Two identical panels, front and rear, tie a robot's two upright side frames into a box and carry its outer shell. The frames' inner faces are 270 mm apart. Heights are from the floor and depths from the central axis: each frame offers countersunk 4.5 mm holes at depth 144 mm and heights 500, 570, 650 and 720, and a cover screw's tip may emerge at depth 144, height 600. A tank reaches to depth 127. The shell's ribs present M4 inserts 90 mm either side of centre, at heights 515 and 635, on a face at depth 135. At the rear a 32 mm filler pipe, rising outward at 30 degrees, crosses depth 133.5 at height 660, 30 mm right of centre. A push on the body gives each panel 12.5 N m of racking. Peroxide mist is present, and 300 are made a year.

A channel suits this: a flat web faces the shell's ribs, and two flanges lie against the side frames. The web spans depths 132 to 135 mm, 5 mm clear of the tank, and the flanges turn outward to 151 mm, away from it.

The sheet is 3 mm so that the flanges take M4 threads directly, with four turns each. Racking puts 12.5 / 0.27 = 46 N along a flange, or 12 N a screw. A 6.5 mm hole clears the cover screw's tip.

The sloping pipe cuts an oval about 39 mm high through the web, so its hole is 46 mm. Two windows with 12 mm corners remove about 0.7 kg. The front panel is the same piece turned round, and its pipe hole stays empty.

Stainless steel is laser-cut, bent with a 3 mm inside radius, tapped and passivated, so the mist needs no paint.

CAD program (CadQuery, mm):

```python
"""Frame panel."""

import math
import cadquery as cq

CLEAR = {3: 3.4, 4: 4.5, 5: 5.5, 6: 6.6, 8: 9}

BODY_R = 180
COVER_X = 140
COVER_SCREWS = [(0, 876), (-130, 791), (130, 791), (-144, 600), (144, 600), (-132, 435), (132, 435)]
SIDE_T = 5
FRAME_X = COVER_X - SIDE_T
PANEL_Y, PANEL_T, PANEL_Z0, PANEL_Z1, PANEL_FLANGE = 132, 3, 474, 746, 19
PANEL_SCREWS = [(s * 144, z) for s in (1, -1) for z in (500, 570, 650, 720)]
PANEL_WINDOWS = [((0, 575), (220, 94)), ((57, 690), (106, 80))]
RIB_Z = (510, 630)
RIB_T = 10
RIB_SCREW = 90
FILL_ANGLE = 30
FILLER = cq.Vector(-30, 110, 646)


def channel(x, y, r):
    """Block from y to the flanges' ends, x to either side, with its two bend edges rounded."""
    return (
        cq.Workplane("XY", origin=(0, y, PANEL_Z0))
        .box(2 * x, PANEL_Y + PANEL_FLANGE - y, PANEL_Z1 - PANEL_Z0, centered=(True, False, False))
        .edges("|Z and <Y")
        .fillet(r)
    )


# bent sheet with an inside radius of one thickness
part = channel(FRAME_X, PANEL_Y, 2 * PANEL_T).cut(channel(FRAME_X - PANEL_T, PANEL_Y + PANEL_T, PANEL_T))

filler_z = FILLER.z + (PANEL_Y + PANEL_T / 2 - FILLER.y) * math.tan(math.radians(FILL_ANGLE))
part = part.cut(
    cq.Workplane("XZ")
    .pushPoints([(s * RIB_SCREW, z + RIB_T / 2) for s in (1, -1) for z in RIB_Z])
    .circle(CLEAR[4] / 2)
    .extrude(-BODY_R)
)
part = part.cut(cq.Workplane("XZ").center(FILLER.x, filler_z).circle(23).extrude(-BODY_R))
for middle, size in PANEL_WINDOWS:
    part = part.cut(cq.Workplane("XZ").center(*middle).rect(*size).extrude(-BODY_R).edges("|Y").fillet(12))

part = part.cut(
    cq.Workplane("YZ")
    .pushPoints([p for p in PANEL_SCREWS if p[0] > 0])
    .circle(4 / 2)
    .extrude(COVER_X, both=True)
)
# room for a cover screw's tip
part = part.cut(cq.Workplane("YZ").center(*max(COVER_SCREWS)).circle(6.5 / 2).extrude(COVER_X, both=True))

result = part
```
